A chromed rod, 15.875 mm across, slides through a dividing wall in an air cylinder, and needs a bush there. Its seat, measured from the floor, is 24 mm across and 10 mm deep up to a retaining ring.

A lip seal of 22.2 mm outside diameter rests its heel on the bush's inner end and pushes on it with 144 N at 7.6 bar. The rod is already guided closely elsewhere, and this seat may lie up to 0.1 mm off that line, so the bush must only catch sideways movement and never bind. Speed is up to 500 mm/s over 50 mm. The air carries no oil and nobody will lubricate it. Fitters must be able to change it by hand, without a press. We use 600 a year.

With no oil from outside, the bush has to bring its own: oil-filled sintered bronze, turned to size.

The bore is 16.1 mm. That leaves 0.11 mm all round the rod, just more than the 0.1 mm by which the seat may be out of line, so the rod stays free. A wider bore would also widen the gap behind the seal's heel.

The outside is 23.96 mm, which slides into the 24 mm seat by hand. It needs no press fit, because the retaining ring holds it. At 10 mm long it fills the seat and passes the seal's 144 N straight to the ring.

The outer edges are chamfered 0.3 mm to enter the seat, and the bore 0.2 mm, which keeps the shoulder under the seal's heel wide.

The part in CadQuery (millimetres):

```python
"""Divider bush. Its bore has enough play that the rod doesn't bind when the seat lies off the line of the rod's guides."""

import cadquery as cq

edge_break = 0.3
thread_lead = 0.2
bush_seat_d, bush_len, bush_play = 24, 10, 0.04
divider_bush_bore = 16.1

bore_d = divider_bush_bore

# A ring, chamfered at both ends.
sleeve = (
    cq.Workplane("XY")
    .circle((bush_seat_d - bush_play) / 2)
    .circle(bore_d / 2)
    .extrude(bush_len)
)
sleeve = sleeve.faces("|Z").edges(cq.selectors.RadiusNthSelector(-1)).chamfer(edge_break)
sleeve = sleeve.faces("|Z").edges(cq.selectors.RadiusNthSelector(0)).chamfer(thread_lead)

result = sleeve
```
